The robot's wrist hangs on a 30 mm shaft between two cheeks of an aluminium casting. We need the piece that places this shaft in the far cheek and passes on the clamping force.

Count from the cheek's outer face, going inward:
- The cheek has a 40 H7 bore and is 36 mm thick.
- Four M6 threads, 16 deep, surround the bore on a 55 mm circle.
- The shaft's end, with an M12 thread, lies at 8 mm.
- The inner ring of the first bearing starts at 40 mm, with a 30 mm bore.

An M12 screw from outside draws the shaft outward and must clamp that ring against your part, with up to 70 kN. The pivot also carries about 3.5 kN across the shaft. The screw heads are in reach of coolant mist and cleaning rags. Quantity: 300 a year.

One turned piece can do both jobs: a flanged bush, screwed to the cheek, with the shaft sliding inside it.

The body fits the 40 H7 bore and is 40 mm long, so it stands 4 mm out of the cheek and meets the bearing's inner ring. Its 30 mm bore leaves a 5 mm wall. After the edge chamfers, π/4 × (39² − 31²) = 440 mm² presses on the ring, and 70 kN gives 160 MPa. Under the screw's head it is far more, 70,000 / 89 = 790 MPa, which is why it is tempered 42CrMo4.

The bore stops 7 mm inside the cheek's face, 1 mm short of the shaft's end. The shaft therefore never bottoms, and the screw's pull goes into the ring. The floor under the screw's head is 14 mm thick.

The head is 72 mm across and 7 mm thick. Four countersunk M6 screws lie flush in it, so only the M12 screw's head stands out where a rag could catch. The head is painted on its outside, but stays bare under the M12 screw's head: paint there would creep under the load and let the screw go slack.

The part in FreeCAD (millimetres):

```python
"""Wrist bush. Z is its axis and runs inward: the cheek's outer face is at z = -100, and the bearing's inner ring starts at z = -60."""

import math
import FreeCAD as App
import Part
from FreeCAD import Vector

LEAD_IN = 0.5
CLEAR = {3: 3.4, 4: 4.5, 5: 5.5, 6: 6.6, 8: 9, 10: 11, 12: 13.5, 16: 17.5, 20: 22}
SUNK_HEAD = 2.24  # ISO 10642 head in diameters
EYE_FAR = -60
FORK_FAR = -100
ROD_BEARING = (30, 62, 23.8)  # 3206-2RS


def polar(r, angle, about=(0, 0)):
    return (about[0] + r * math.cos(math.radians(angle)), about[1] + r * math.sin(math.radians(angle)))


def ring(d, count, first=0, about=(0, 0)):
    return [polar(d / 2, first + 360 * k / count, about) for k in range(count)]


def spun(profile):
    """The solid that an outline of (radius, z) sweeps about Z."""
    points = [Vector(r, 0, z) for r, z in profile]
    face = Part.Face(Part.makePolygon(points + points[:1]))
    return face.revolve(Vector(0, 0, 0), Vector(0, 0, 1), 360)


WRIST_PIN_D, WRIST_BUSH_CIRCLE = 40, 55
FIT = 0.02  # off the body's diameter, and added to the bore's, so that both slide
WRIST_PIN_END, WRIST_HEAD_D, WRIST_HEAD_T = FORK_FAR + 8, 72, 7

low, high = FORK_FAR - WRIST_HEAD_T, EYE_FAR
shoulder = WRIST_PIN_END - 1
head_r = WRIST_HEAD_D / 2
body_r = (WRIST_PIN_D - FIT) / 2
screw_r = CLEAR[12] / 2
bore_r = (ROD_BEARING[0] + FIT) / 2

# Outside and bore, each as (radius, z) from the lower end to the upper, with a chamfer on every edge that stands proud
outside = [
    (head_r - LEAD_IN, low),
    (head_r, low + LEAD_IN),
    (head_r, FORK_FAR - LEAD_IN),
    (head_r - LEAD_IN, FORK_FAR),
    (body_r, FORK_FAR),
    (body_r, high - LEAD_IN),
    (body_r - LEAD_IN, high),
]
bore = [
    (screw_r + LEAD_IN, low),
    (screw_r, low + LEAD_IN),
    (screw_r, shoulder - LEAD_IN),
    (screw_r + LEAD_IN, shoulder),
    (bore_r, shoulder),
    (bore_r, high - LEAD_IN),
    (bore_r + LEAD_IN, high),
]
part = spun(outside + bore[::-1])

# Screw holes, countersunk from the head's outer face
screw = 6
sunk_r = SUNK_HEAD * screw / 2
tools = []
for x, y in ring(WRIST_BUSH_CIRCLE, 4, 45):
    tools.append(Part.makeCylinder(CLEAR[screw] / 2, WRIST_HEAD_T + 1, Vector(x, y, low)))
    tools.append(Part.makeCone(sunk_r, 0, sunk_r, Vector(x, y, low)))
for tool in tools:
    part = part.cut(tool)

result = part.removeSplitter()
Part.show(result)
```
